Six of these lock a tool to a robot: a cam pushes them sideways out of a steel boss and behind a ring. We need 1,800 a year.
- Each lies in a window 30.4 x 16.2 mm. A lip at the window's outer end narrows it to a round-ended opening, 29.4 x 15.4 mm. The roller must stand 3.4 mm out of the boss and never fall out.
- It moves 3.8 mm in and out, across its own axis.
- Inside, it bears on a flat cam face; outside, on a flat 45° seat of the ring; in front, on the window's edge.
- Worst load: 7.8 kN along the boss axis, so 11 kN square to the 45° seat.
- A leaf spring finger, 0.3 mm thick and about 2 mm wide, crosses the middle of its length on the outer side and pulls it back in.
- Greased.

The 11 kN on a flat seat sets the material. The roller is 16 mm across and bears on two bands of 4.5 mm, so the contact stress is about 2,300 MPa. That calls for a fully hard steel: 440C, turned, hardened and ground to h6.

At 16 mm it has 0.2 mm of play in the window and can't pass the 15.4 mm lip. The ends are hemispheres. Square ends would catch in the corners of the round-ended opening before the roller stood 3.4 mm out.

A waist 5 mm wide and 7 mm across gives the spring finger room below the bearing surface, so the ring never touches it. The thin core is acceptable because each band is loaded and supported over the same length, and the core only joins them. Its corners have a 1.5 mm radius against cracks in hardening.

The part in build123d (millimetres):

```python
"""Roller."""

from collections import namedtuple
from build123d import *

Groove = namedtuple("Groove", "d top width")
ROLLER_D = 16
ROLLER_L = 30
WAIST = Groove(7, 2.5, 5)
WAIST_R = 1.5


def turned(profile):
    """A solid of revolution about z, from (diameter, z) corners."""
    with BuildPart() as part:
        with BuildSketch(Plane.XZ):
            Polygon(*[(d / 2, z) for d, z in profile], align=None)
        revolve(axis=Axis.Z)
    return part.part


def groove(size, from_d):
    low = size.top - size.width
    add(turned([(size.d, size.top), (from_d, size.top), (from_d, low), (size.d, low)]), mode=Mode.SUBTRACT)


with BuildPart() as part:
    with BuildSketch(Plane.XZ):
        SlotOverall(ROLLER_L, ROLLER_D, rotation=90)
        split(bisect_by=Plane.YZ)
    revolve(axis=Axis.Z)
    groove(WAIST, ROLLER_L)
    fillet(part.edges().filter_by(GeomType.CIRCLE).group_by(SortBy.RADIUS)[0], WAIST_R)

result = part.part
```
